In a strand feeder this part presses a ball bearing of 10 mm diameter against a driven roller, and lets a thumb release the strand. With the roller's axis as datum, the bearing runs on a 3 mm pin at (12.1, 0), the lever turns on a 4 mm shoulder screw at (15, -8.5), and a spring at x = 29 pushes toward +y with 22.5 N on an edge at y = -2. It lies in a pocket between 4.5 mm and about 11 mm above the feeder's base, under the strand, and the feeder's side ends at x = 34. The bearing is 4 mm wide and reaches down to 10 mm above that base. With no strand in, the spring holds the tail against the pocket's wall at y = 4; pressed open, the tail meets the opposite wall, at y = -4.6, after 8°. The roller is 12 mm across for 1.75 mm filament, or 14 mm for 0.4 mm tow, and the nip must open past either. Two feeders to a machine make 80 a year.

Its forces act in parallel planes only a few millimetres apart, so a flat lever does it: laser-cut from 6061, 5 mm thick, which leaves about 1.5 mm under the strand and 0.5 mm under the bearing. Only the two holes need accuracy, and they are reamed, 3 mm to grip the pin and 4.02 mm to turn on the screw.

The arms set the force. The spring acts 14 mm from the pivot and the bearing 8.5 mm, so 22.5 N becomes about 37 N at the bearing. A strand lifts it and squeezes the spring further, which makes up to 43 N on the tow and 50 N on the filament.

The tail runs on to x = 46, which puts 12 mm outside the feeder for a thumb. Near its end about 18 N holds it fully open. At 8° the bearing moves back 1.2 mm. With the free gap of 1.1 mm that gives 2.3 mm for the filament, and on the larger roller 1.3 mm for the tow.

The model, in FreeCAD:

```python
"""Idler lever. Lies under the strand. Its spring presses the idler on, and a thumb on its tail opens the nip by 1.2. z = 0 is its underside, 4.5 above the feeder's base."""

import FreeCAD as App
import Part
from FreeCAD import Vector

IDLER = (3, 10, 4)
IDLER_X = 12.1
LEVER_PIVOT = (15, -8.5)
LEVER_TAIL = (-2, 4, 46)
LEVER_T = 5


def plate(outline, radius, thickness):
    """A laser-cut plate on z = 0. outline: corners; radius: one each."""
    corners = [Vector(x, y, 0) for x, y in outline]
    piece = Part.Face(Part.makePolygon(corners + corners[:1])).extrude(Vector(0, 0, thickness))
    for corner, r in zip(corners, radius):
        middle = corner + Vector(0, 0, thickness / 2)
        piece = piece.makeFillet(r, [e for e in piece.Edges if e.CenterOfMass.distanceToPoint(middle) < 0.001])
    return piece


(x, y), (low, high, end), r, nose = LEVER_PIVOT, LEVER_TAIL, 3.5, IDLER_X - 3.3
outline = [(x - r, y - r), (x + r, y - r), (x + r, low), (end, low), (end, high), (nose, high), (nose, low), (x - r, low - 3.5)]

pivot = Part.makeCylinder(4.02 / 2, LEVER_T + 2, Vector(x, y, -1))
idler_pin = Part.makeCylinder(IDLER[0] / 2, LEVER_T + 2, Vector(IDLER_X, 0, -1))

result = plate(outline, (3, 3, 1, 2, 2, 3, 2, 2), LEVER_T).cut(pivot).cut(idler_pin)
Part.show(result)
```
